- Two are needed per machine, 300 a year, for a floor scrubber's welded steel chassis.
- Job: carry bending from the battery box, which holds the rear wheels, forward into the floor pan where the side rails take over.
- Datum: the box's front edge and the underside of the 4 mm pan.
- Box: side walls 4 mm thick, outer faces at ±216 mm from centre, reaching 238 mm down from the pan.
- Rails: inner faces at ±294 mm; they end 24 mm ahead of the box and run forward from there.
- A 20 mm shaft crosses the whole width, its axis 156 mm ahead and 61 mm down. It turns and must stay clear.
- Load: 360 N m per side at the box's front edge, with a bump allowance.
- Wet floor, detergent.

Between the box and the ends of the rails little but the flat pan would carry the load, and 4 mm of sheet folds there. So each box wall is carried on forward by an upright plate in line with it, of 4 mm S235 like the wall itself.

At the box the plate is 80 mm deep: 360,000/(4 × 80²/6) = 84 MPa, even without the pan's help. It runs 305 mm forward and so overlaps the rail by 281 mm, which lets the load cross through the pan gradually.

Over the shaft the depth drops to 44 mm. That leaves 7 mm above the shaft, in a stretch where the rail already shares the bending. The front end tapers to 18 mm, so the stiffness doesn't stop abruptly at a weld. All this is one laser-cut outline without a bend, welded in and powder coated with the chassis.

The part in CadQuery (millimetres):

```python
"""Longeron.

The origin lies on the floor under the rear axle; x points to the tail and z up.
The box's front edge is at x = -165, and the underside of the pan at z = 280.
The plate is drawn from y = 0 to 4; each copy is moved sideways into line with its box wall.
"""

import cadquery as cq

FLOOR, PLATE = 284, 4  # top of the chassis pan, and its thickness
PAN_LOW = FLOOR - PLATE
BOX_X = (-165, 198)
LONGERON_FRONT = -470

part = (
    cq.Workplane("XZ")
    .polyline([
        (LONGERON_FRONT, PAN_LOW),
        (LONGERON_FRONT, 262),
        (-350, 236),
        (-245, 236),
        (-190, 200),
        (BOX_X[0], 200),
        (BOX_X[0], PAN_LOW),
    ])
    .close()
    .extrude(-PLATE)
)

for x, z, radius in [(LONGERON_FRONT, 262, 6), (-350, 236, 40), (-245, 236, 30), (-190, 200, 20)]:
    part = part.edges(cq.selectors.NearestToPointSelector((x, PLATE / 2, z))).fillet(radius)

result = part
```
